This shaft swings a robot's flipper from a friction clutch inside the hull. All positions are from the hull's outer face, outward positive.

- Needle bearings, 15 mm bore: 0 to 12 and 48 to 60. A lip seal for 15 mm follows, and the axle that holds them ends at 64.
- A 1 mm thrust washer, 28 mm across, runs on that end with 0.3 mm of float.
- Clutch: stacked inward from -13 to -46. Its two 5 mm steel plates have holes 12 mm across flats and 15 mm across the round. An M12 nut presses the stack with 5100 N.
- From 66 to 86 a 42 mm bore turns round the shaft; screw heads reach 88.
- Flipper arm: a 6 mm plate seated at 101, with a 17 mm bore and four M5 screws on a 30 mm circle.
- Two 15 mm bore bearings lie between 112 and 126, clamped from the end.

The clutch slips at 60 N m. Mud outside; 80 a year.

At 60 N m a 15 mm round shaft sees 16T/πd³ = 90 MPa, so the bearings' bore can set the diameter. The flats are harder worked: each plate passes 30 N m over 5 mm, with an edge pressure of about 440 MPa. That calls for 42CrMo4, turned and milled soft, then induction-hardened at the flats, at the needle tracks and under the lip seal, where mud would groove soft steel, and ground.

The inner end has an M12 thread behind a 9.4 mm relief, where 5100 N gives 73 MPa. A 28 mm collar at 65.3 faces the thrust washer.

Beyond it the shaft grows to 20 mm and carries a 40 mm flange, 8 mm thick, tapped for the arm's four M5 screws. The flange starts at 93, clear of the turning screw heads. A 16.96 mm spigot centres the arm, and its end at 112 is the shoulder for the outer bearings. The shaft stops at 125.9, so an M6 screw and washer clamp the bearings and not the shaft's end.

CAD program (OpenSCAD, mm):

```openscad
// Flipper shaft.

$fn = 96;

SLIP = 0.04;  // off the arm's spigot and the width across the flats
PITCH = 1;  // M6
FLIPPER_MID = 104;
FRAME_T = 6;
FLIPPER_SHAFT_D = 15;
FLATS = 12;
FRAME_PCD = 30;
END_FLOAT = 0.3;
eps = 0.01;

STUB_END = 64;
FLAT_SPAN = [-43, -13];
FRAME_PILOT = 17;
FRAME_SEAT = FLIPPER_MID - FRAME_T / 2;
SHAFT_COLLAR = STUB_END + 1 + END_FLOAT;
FLIPPER_SHAFT = [
    [0, -63], [12, -63, 1.2], [12, -46], [9.4, -46], [9.4, FLAT_SPAN[0]],
    [FLIPPER_SHAFT_D, FLAT_SPAN[0], 0.5], [FLIPPER_SHAFT_D, SHAFT_COLLAR],
    [28, SHAFT_COLLAR, 0.3], [28, 68], [20, 68], [20, 93],
    [40, 93, 0.5], [40, FRAME_SEAT, 0.5],
    [FRAME_PILOT - SLIP, FRAME_SEAT], [FRAME_PILOT - SLIP, 112, 0.3],
    [15, 112], [15, 125.9, 0.5], [0, 125.9]
];

// The points of a bolt circle.
function ring(pcd, count, z, start = 0) =
    [for (k = [0 : count - 1])
        let (t = start + 360 * k / count)
        [pcd / 2 * cos(t), pcd / 2 * sin(t), z]];

// A half section, given as [diameter, z] or [diameter, z, chamfer] at each corner, as points [radius, z].
function outline(section) =
    let (n = len(section), spots = [for (c = section) [c[0] / 2, c[1]]])
    [for (k = [0 : n - 1])
        each (len(section[k]) > 2
            ? [for (i = [-1, 1])
                let (edge = spots[(k + i + n) % n] - spots[k])
                spots[k] + edge / norm(edge) * section[k][2]]
            : [spots[k]])];

// Holes down into a face that looks up.
module drill(points, d, depth) {
    for (p = points)
        translate(p - [0, 0, depth])
            cylinder(d = d, h = depth + eps);
}

// Blind tapped holes; the core runs three pitches deeper.
module tap(points, size, depth) {
    drill(points, size, depth);
    drill(points, size - PITCH, depth + 3 * PITCH);
}

module turned(section) {
    rotate_extrude()
        polygon(outline(section));
}

// A block between two values on each axis.
module block(x, y, z) {
    translate([min(x), min(y), min(z)])
        cube([abs(x[1] - x[0]), abs(y[1] - y[0]), abs(z[1] - z[0])]);
}

difference() {
    turned(FLIPPER_SHAFT);
    for (side = [-1, 1])
        block([-10, 10], [side * (FLATS - SLIP) / 2, side * 10], [FLAT_SPAN[0] - 1, FLAT_SPAN[1]]);
    drill(ring(FRAME_PCD, 4, FRAME_SEAT, 45), 5, 8 + eps);
    tap([[0, 0, 125.9]], 6, 11);
}
```
